A floor-cleaning robot's laser scanner turns inside a cover that must also report when it is knocked. Design the cover; 60,000 a year.

Datum: the scanner's axis, and the seat plane on the robot's shell.
- The scanner head is 66 mm across and its top is 21.7 mm up. It looks out all round between 9.2 and 16.6 mm up; block as little as possible.
- The cover passes a 79 mm hole in a panel whose underside is 5 mm up.
- It rests on three seats 44.5 mm out, at 0° (ahead) and ±135°. Each has a 4.2 mm spigot, 2.2 mm high, under a 7 mm washer.
- A knock moves it straight back by 1.3 mm, where it stops.
- A 4 mm spring behind it, 2 mm up, pushes it forward with 1.2 to 2 N.
- A switch lever stands 38 mm behind the axis, 6 to 10 mm below the seats.
- Pushes of up to 20 N from ahead; top no higher than 30 mm.

The cover has to be stiff, light and part of the visible skin, so it is moulded in ABS. Its wall is 2.8 mm thick and leaves about 2.1 mm round the head, so 0.8 mm remains after a 1.3 mm knock.

The view is a slot about 8 mm high, crossed by only three legs 4.4 mm wide, one ahead and two at the sides. A 20 N push puts about 20/3 × 4 mm / 5.7 mm³ = 5 MPa into each leg. The slot is drawn out sideways by two slides, one for each half, so its edges open outward.

Three feet, 2 mm thick, reach under the panel. Their slots are 4.4 mm wide and 1.3 mm longer than the spigots, so they guide the cover and stop it at both ends. A finger 4 mm wide hangs 11 mm below the seats at the rear and presses the switch's lever. The top is slightly domed, 26 mm above the seats.

CAD program (FreeCAD, mm):

```python
"""Turret cap. X points ahead and z up; the origin is on the scanner's axis, 72.5 mm below the seat plane."""

import math
import FreeCAD as App
import Part
from FreeCAD import Vector


def polar(radius, angle, centre=(0, 0)):
    return centre[0] + radius * math.cos(math.radians(angle)), centre[1] + radius * math.sin(math.radians(angle))


THIN_WALL = 2.2
DRAFT = 0.6
THIN_COVE = 0.8
TURRET_D = 76
TURRET_BORE = 70.4
SLOT_Z0, SLOT_Z1, SLOT_R, TURRET_EDGE, TURRET_TOP = 81.3, 89.5, 1.5, 97.6, 98.6
LEG_ANGLE, LEG_W = 120, 4.4  # one leg ahead, and one at this angle on each side
KNOCK = 1.3
FOOT_R, FOOT_ANGLES, FOOT_Z, FOOT_W, FOOT_T, FOOT_SPIGOT_D = 44.5, (0, 135, -135), 72.5, 8.6, 2, 4.2
FEET = [polar(FOOT_R, angle) for angle in FOOT_ANGLES]
RING_R = TURRET_D / 2 + 0.15
KNOCK_SWITCH_Z = 61
UP = Vector(0, 0, 1)


def rect(x0, x1, y0, y1, z, radius=0, grow=0):
    """A rectangle's wire at height z, grown on every side. Its corner radius grows along."""
    x0, x1, y0, y1 = x0 - grow, x1 + grow, y0 - grow, y1 + grow
    if not radius:
        return Part.makePolygon([Vector(x0, y0, z), Vector(x1, y0, z), Vector(x1, y1, z), Vector(x0, y1, z), Vector(x0, y0, z)])
    r = radius + grow
    corners = ((x1 - r, y1 - r, 0), (x0 + r, y1 - r, 90), (x0 + r, y0 + r, 180), (x1 - r, y0 + r, 270))
    arcs = [Part.makeCircle(r, Vector(x, y, z), UP, angle, angle + 90) for x, y, angle in corners]
    edges = []
    for a, b in zip(arcs, arcs[1:] + arcs[:1]):
        edges += [a, Part.makeLine(a.valueAt(a.LastParameter), b.valueAt(b.FirstParameter))]
    return Part.Wire(edges)


def slot(a, b, d):
    """A slot from a to b, as thick as the feet."""
    a, b = Vector(a[0], a[1], FOOT_Z), Vector(b[0], b[1], FOOT_Z)
    along = (b - a).normalize() * (d / 2)
    side = Vector(-along.y, along.x, 0)
    wire = Part.Wire([
        Part.LineSegment(a - side, b - side).toShape(),
        Part.Arc(b - side, b + along, b + side).toShape(),
        Part.LineSegment(b + side, a + side).toShape(),
        Part.Arc(a + side, a - along, a - side).toShape(),
    ])
    return Part.Face(wire).extrude(UP * FOOT_T)


def drafted(sides, z0, z1, draft=DRAFT, radius=0, grow=0):
    """The rectangle extruded from z0 to z1. It has its size at z0, and narrows by the draft."""
    narrowing = abs(z1 - z0) * math.tan(math.radians(draft))
    return Part.makeLoft([rect(*sides, z0, radius, grow), rect(*sides, z1, radius, grow - narrowing)], True, True)


def arc(centre, a, b):
    """The short arc from a to b."""
    middle = centre + ((a - centre) + (b - centre)).normalize() * (a - centre).Length
    return Part.Arc(a, middle, b).toShape()


def turned(wire):
    """A profile in the xz plane revolved about the z axis."""
    return Part.Face(wire).revolve(Vector(0, 0, 0), UP, 360)


# sketch in (-x, z), extruded along y
ALONG_Y = App.Placement(Vector(0, 0, 0), App.Rotation(Vector(0, 0, 1), 180) * App.Rotation(Vector(1, 0, 0), 90))


def turret_slots(side):
    """Half of the slot, drawn out sideways: from the front leg to the rear one, and from there to the back."""
    leg, far = -polar(TURRET_D / 2, LEG_ANGLE)[0], TURRET_D / 2 + 5
    front, rear = ((a, b, SLOT_Z0 + 0.3, SLOT_Z1 - 0.3) for a, b in ((-far, leg - LEG_W / 2), (leg + LEG_W / 2, far)))
    front = drafted(front, side * LEG_W / 2, side * 2 * far, -DRAFT, SLOT_R + 0.2)
    front = front.makeFillet(SLOT_R, [e for e in front.Edges if abs(e.CenterOfMass.z - side * LEG_W / 2) < 0.01])
    rear = drafted(rear, 0, side * 2 * far, -DRAFT, SLOT_R + 0.2)
    return [body.transformed(ALONG_Y.toMatrix()) for body in (front, rear)]


def turret_hollow():
    r = TURRET_BORE / 2
    profile = ((0, FOOT_Z), (r + 0.15, FOOT_Z), (r - 0.1, TURRET_EDGE - 2), (0, TURRET_TOP - THIN_WALL), (0, FOOT_Z))
    body = turned(Part.makePolygon([Vector(x, 0, z) for x, z in profile]))
    rim = [e for e in body.Edges if all(abs(v.Z - (TURRET_EDGE - 2)) < 0.01 for v in e.Vertexes)]
    return body.makeFillet(THIN_COVE, rim)


def turret_shell():
    """The solid cap, with a domed top and a rounded edge."""
    edge, rim = Vector(TURRET_D / 2 - 0.15, 0, TURRET_EDGE), Vector(RING_R, 0, FOOT_Z)
    foot, top = Vector(0, 0, FOOT_Z), Vector(0, 0, TURRET_TOP)
    rise, r = TURRET_TOP - TURRET_EDGE, 1.2
    dome_r = (edge.x ** 2 + rise ** 2) / (2 * rise)
    dome = Vector(0, 0, TURRET_TOP - dome_r)
    # The rounding's centre is r inside both the flank and the dome
    down = (rim - edge).normalize()
    inward = Vector(down.z, 0, -down.x)
    start = edge + inward * r - dome
    along = start.dot(down)
    shift = -along - math.sqrt(along ** 2 - start.dot(start) + (dome_r - r) ** 2)
    centre = dome + start + down * shift
    on_flank = centre - inward * r
    on_dome = dome + (centre - dome).normalize() * dome_r
    return turned(Part.Wire([
        arc(dome, top, on_dome),
        arc(centre, on_dome, on_flank),
        Part.makeLine(on_flank, rim),
        Part.makeLine(rim, foot),
        Part.makeLine(foot, top),
    ]))


toe = KNOCK_SWITCH_Z + 0.5
# Slotted feet, and the finger that presses the switch
feet = [slot(polar(RING_R - 1, angle), polar(FOOT_R + 1, angle), FOOT_W) for angle in FOOT_ANGLES]
foot_slots = [slot((x + 0.1, y), (x + KNOCK - 0.1, y), FOOT_SPIGOT_D + 0.2) for x, y in FEET]
finger = (0.06 - RING_R, -TURRET_BORE / 2 - 0.2, -2, 2)
fingers = [drafted(finger, FOOT_Z, toe + 0.7), drafted(finger, toe + 0.7, toe, 45, grow=-0.12)]

cap = turret_shell().fuse(feet + fingers).removeSplitter()
cap = cap.cut(foot_slots)
cap = cap.cut([turret_hollow()] + turret_slots(1) + turret_slots(-1))

result = cap.removeSplitter()
Part.show(result)
```
